A suction duct in a robot vacuum is a moulded hood, open at the bottom. Its 1.8 mm walls end 1.4 mm above the flat chassis floor, and this part must make that joint tight. The air inside is filtered and up to 2,000 Pa below the room's.

Plan sizes are from the robot's centreline and its wheel axle, rearward negative. The hood's wide part spans x ±52, y −87.2 to −79.8. A tongue, x ±21, runs back to y −138 with end corners of 18 mm radius. In front the hood is open toward a wall whose foot is at y −78.4. That wall carries a foam gasket of its own, which starts 1.4 mm above the floor.

Posts of 5.6 mm diameter stand at (±25, −112) and (±44, −91.2), pins of 3 mm at (±25, −103). The floor is flat out to 139 mm from the point where centreline and axle cross, and rises beyond. The part is placed by hand before the hood is screwed down. 100,000 a year.

The obvious gasket is a narrow frame under the hood's edge. At this length it would be limp and hard to lay straight. A closed sheet with the hood's outline covers the floor under it as well, keeps its shape in the hand and needs no inner cut.

It is self-adhesive closed-cell foam, die-cut, 2 mm thick; open cells would let air through under the walls. In the 1.4 mm gap the hood's walls squeeze it by 0.6 mm, or 30%, which also takes up an uneven floor.

The sheet stands about 1 mm out beyond the hood's sides, so a small error in placing doesn't open the joint. More isn't possible: 0.2 mm remains to the posts, and as much behind the tongue to where the floor rises. In front it runs right up to the wall's foot, where it meets the gasket on the wall and closes the corner between the two joints. The rear corners have a 19 mm radius and follow the hood.

CAD program (build123d, mm):

```python
"""Duct pad. Lies on the floor under the duct."""

import math
from build123d import *

DRAFT = 0.6
LEAN = math.tan(math.radians(DRAFT))
WALL = 2.5
FLOOR_Z = 10
FLOOR_TOP = FLOOR_Z + WALL
DECK_Z = 72
BAY = (-86, 86, -79, -9)
PLENUM_X = 21
PLENUM_END = -138
MANIFOLD_X = 52
MANIFOLD_Y = -87.2
DUCT_FOAM = 2
BAY_HEEL = BAY[2] + (DECK_Z - FLOOR_TOP) * LEAN


def shape(*corners):
    """A polygon; a corner (x, y, radius) is rounded."""
    with BuildSketch() as sketch:
        Polygon(*[c[:2] for c in corners], align=None)
        for x, y, radius in (c for c in corners if len(c) == 3):
            fillet(sketch.vertices().sort_by_distance((x, y, 0))[0], radius)
    return sketch.face()


def flat_list(sketch):
    return [face for item in sketch for face in flat_list(item)] if isinstance(sketch, (list, tuple)) else sketch.faces()


def pad(sketch, start, end, mode=Mode.ADD, draft=DRAFT, on=Plane.XY):
    """Extrudes a sketch from start to end over the plane; it narrows toward the end by the draft."""
    way, solids = Plane((0, 0, start), z_dir=(0, 0, end - start)), []
    for face in flat_list(sketch):
        solid = Solid.extrude(Pos(0, 0, start) * face, (0, 0, end - start))
        walls = [f for f in solid.faces() if abs(f.normal_at().Z) < 0.5]
        solids.append(on.location * (solid.draft(walls, way, draft) if draft else solid))
    add(solids, mode=mode)


def prism(sketch, start, end, mode=Mode.ADD, on=Plane.XY):
    pad(sketch, start, end, mode, 0, on)


wide, slim, step, end = MANIFOLD_X + 1, PLENUM_X + 1, MANIFOLD_Y - 1, PLENUM_END - 0.8
half = [(wide, BAY_HEEL, 0.5), (wide, step, 1), (slim, step, 1), (slim, end, 19)]
with BuildPart() as sheet:
    prism(shape(*half, *[(-x, y, radius) for x, y, radius in half[::-1]]), 0, DUCT_FOAM)

result = sheet.part
```
